- One motor lowers either of two spring-raised slides by 20 mm, one at a time; this part links them.
- Datum: the motor's axis, at the front face of its mounting plate; distances forward are positive.
- Motor shaft: 5 mm with a flat facing down, ending 13 mm forward. Peak torque 0.4 N m.
- Slides: centred 15 mm left and right of the axis, 26 mm wide. When raised, their top edges lie 5 mm below the axis, from 8 to 12 mm forward. They push back with up to 10 N.
- A light gate must read the level position. Its gap runs from 5 to 8.5 mm forward; its legs end 18 mm above the axis and its roof is at 22.
- A second such mechanism has its axis 60 mm to the side.
- Frequent, fast strokes; 600 a year.

Two arms with small ball-bearing rollers press the slides down with little wear. The rollers sit 22 mm from the axis, so a 20 mm stroke takes asin(20/22) = 65 degrees. On the way they move in from 22 to 9 mm, always over the slide, which reaches from 2 to 28. Rollers of 10 mm on the arms' centreline touch the raised slides exactly at level.

I mill it from aluminium, because the motor has to reverse it at every stroke. The arms are 8 high and 6.5 thick. If a slide jams at level, 0.4 N m gives 18 N at the roller and 18 × 14 / 69 = 4 MPa at the arm's root. At the stroke's end the lever is only 9.17 mm, and the roller bears 400 / 9.17 = 44 N. Of this, 18 N still act across the arm and 40 N along it, 5.75 mm in front of its middle, which adds 40 / 52 + 40 × 5.75 / 56 = 5 MPa. The root then bears 9 MPa, which is little for aluminium.

A 4 mm wide vane rises to 20 mm and is thinned to 1.5, which leaves 1 mm on each side in the light gate. As one piece with the arms it can't lose its setting.

A boss in front lengthens the bore to 12 mm. The bore is blind, so the shaft's end sets the depth, and an M3 set screw from below meets the flat.

CAD program (build123d, mm):

```python
"""Rocker. The motor's axis is x = y = 0, y is up and z points forward; z = 0 lies 7.5 in front of the mounting plate."""

import math
from build123d import *

NEMA17_SHAFT = 20
CARRIAGE_YS = (-3, 80)
HEAD_PLATE_T = 7
HEAD_FACE = CARRIAGE_YS[0] - HEAD_PLATE_T
ROCKER_R = 22
LEAD_IN = 0.5
CUT = Mode.SUBTRACT
ACROSS = {"X": Plane.YZ, "Y": Plane.XZ, "Z": Plane.XY}  # outlines and spots are (y, z), (x, z) and (x, y)


def across(axis, at):
    """The sketch plane square to an axis, at that coordinate."""
    return ACROSS[axis].offset(-at if axis == "Y" else at)


def outline(corners):
    """A face through corners (u, v) or (u, v, radius)."""
    face = Face(Wire.make_polygon([c[:2] for c in corners]))
    for u, v, radius in (c for c in corners if len(c) == 3):
        face = face.fillet_2d(radius, [min(face.vertices(), key=lambda p: math.hypot(p.X - u, p.Y - v))])
    return face


def prism(axis, corners, start, end, mode=Mode.ADD):
    face = corners if isinstance(corners, Face) else outline(corners)
    extrude(across(axis, start).location * face, amount=end - start, dir=[float(axis == a) for a in "XYZ"], mode=mode)


def block(x0, x1, y0, y1, z0, z1, mode=Mode.ADD):
    with Locations(((x0 + x1) / 2, (y0 + y1) / 2, (z0 + z1) / 2)):
        Box(abs(x1 - x0), abs(y1 - y0), abs(z1 - z0), mode=mode)


def rounds(axis, spots, d, start, end, mode=Mode.ADD):
    with Locations(across(axis, (start + end) / 2)), Locations(*[tuple(spot) for spot in spots]):
        Cylinder(d / 2, abs(end - start), mode=mode)


def holes(axis, spots, d, start, end):
    rounds(axis, spots, d, start, end, CUT)


def lead_in(axis, spots, d, face, way, size=LEAD_IN):
    """A 45 degree chamfer at the mouth of a bore that runs from face toward way."""
    wide, narrow = d / 2 + size, d / 2
    with Locations(across(axis, face + way * size / 2)), Locations(*spots):
        Cone(*((wide, narrow) if (way > 0) == (axis != "Y") else (narrow, wide)), size, mode=CUT)


def blind_bore(axis, spots, d, face, depth):
    """A shaft's end stops on its flat floor; the reamer ends 0.5 short of it."""
    way = math.copysign(1, depth)
    holes(axis, spots, d, face, face + depth - way * 0.5)
    holes(axis, spots, d - 0.2, face, face + depth)
    lead_in(axis, spots, d, face, way)


ROCKER_T, VANE_T, ROCKER_BOSS = 6.5, 1.5, (8, 7)
ROCKER_FRONT = HEAD_FACE - 1 - ROCKER_T

# Two roller arms and a vane for the level sensor, with z = 0 at the arms' front; the boss stands out from there
half = [(5, -8, 2), (8, -4, 4), (ROCKER_R + 4, -4, 3.5), (ROCKER_R + 4, 4, 3.5), (7, 4, 4), (2, 11, 4), (2, 20)]
with BuildPart() as part:
    prism("Z", half + [(-u, *rest) for u, *rest in half[::-1]], -ROCKER_T, 0)
    block(-9, 9, 7, 20, -ROCKER_T, -VANE_T, CUT)
    rounds("Z", [(0, 0)], ROCKER_BOSS[0], 0, ROCKER_BOSS[1])
    blind_bore("Z", [(0, 0)], 5, -ROCKER_T, ROCKER_T + ROCKER_FRONT - CARRIAGE_YS[0] + NEMA17_SHAFT)
    holes("Z", [(-ROCKER_R, 0), (ROCKER_R, 0)], 3, -ROCKER_T, 0)
    holes("Y", [(0, -ROCKER_T / 2)], 3, -8, 0)

result = part.part
```
